A mobile robot carries an emergency stop on its side, and this piece holds it. Somebody will hit the button with the flat of a hand: allow 100 N, straight in.

The button has an M16 thread and a 20 mm head. Behind the panel's face it needs 29 mm, including its tags, and a nut 19 mm across flats goes on from behind. The whole head must stand outside the robot's two decks, which are 30 mm apart.

Two hexagon spacers, 5.5 mm across flats, join the decks. They are 43 mm apart, stand 12 mm in from the decks' edge and have a corner pointing outward. Use them as the only support; the panel is put on before the upper deck. Five a year, in a dusty laboratory.

The head has to clear the decks, so the panel's face is flush with their edge, 12 mm outside the spacers. That also leaves the button's body more room behind.

Two eyes drop over the spacers, and a 4 mm web runs from each eye straight out to the wall. A slap therefore goes through the webs into the spacers. The wall is 4 mm thick and 29.8 mm high, with a 16.4 mm hole at mid-height. Across the 39 mm between the webs, 100 N bends it with 975 N·mm. The section beside the hole, 13.4 × 4 mm, then sees 27 MPa if it is solid, which PETG should stand; a test must confirm it.

It is printed upright: the eyes come out true, and the layers lie along the bending stress instead of being pulled apart by it.

The model, in CadQuery:

```python
"""Stop panel."""

import math

import cadquery as cq

SERVO_H = 30
BODY_AF = 230
SPACER_R, SPACER_Y, SPACER_AF = 103, 21.5, 5.5
SIDE_PLAY = 0.2
EYE_D = 10
STOP_D = 16
STOP_WALL = 4
CASE_FACE = SERVO_H / 2
STOP_OUT = BODY_AF / 2 - SPACER_R  # the stop's panel is flush with the plates' edges, and its whole head stands beyond them
panel_hole = STOP_D
thickness = STOP_WALL
face = STOP_OUT
length = 2 * SPACER_Y + STOP_WALL
hole_y = 0

height, eye = SERVO_H - SIDE_PLAY, EYE_D / 2 - 0.3
wall = (
    cq.Workplane("XY", origin=(face - thickness / 2, 0, 0))
    .box(thickness, length, height, centered=(True, True, False))
    .edges("|Z and >X")
    .fillet(0.6)
)
# webs carry a wall that stands off its eyes
web = face - thickness / 2
webs = (
    cq.Workplane("XY", origin=(web / 2, 0, 0))
    .rarray(1, length - thickness, 1, 2)
    .rect(web, thickness)
    .extrude(height)
)
eyes = cq.Workplane("XY").rarray(1, 2 * SPACER_Y, 1, 2).circle(eye).extrude(height)
sockets = (
    cq.Workplane("XY")
    .rarray(1, 2 * SPACER_Y, 1, 2)
    .polygon(6, (SPACER_AF + 0.3) / math.cos(math.pi / 6))
    .extrude(height)
)
hole = (
    cq.Workplane("YZ")
    .center(hole_y, CASE_FACE)
    .circle(panel_hole / 2 + 0.2)
    .extrude(face + 1)
)

result = wall.union(webs).union(eyes).cut(sockets).cut(hole)
```
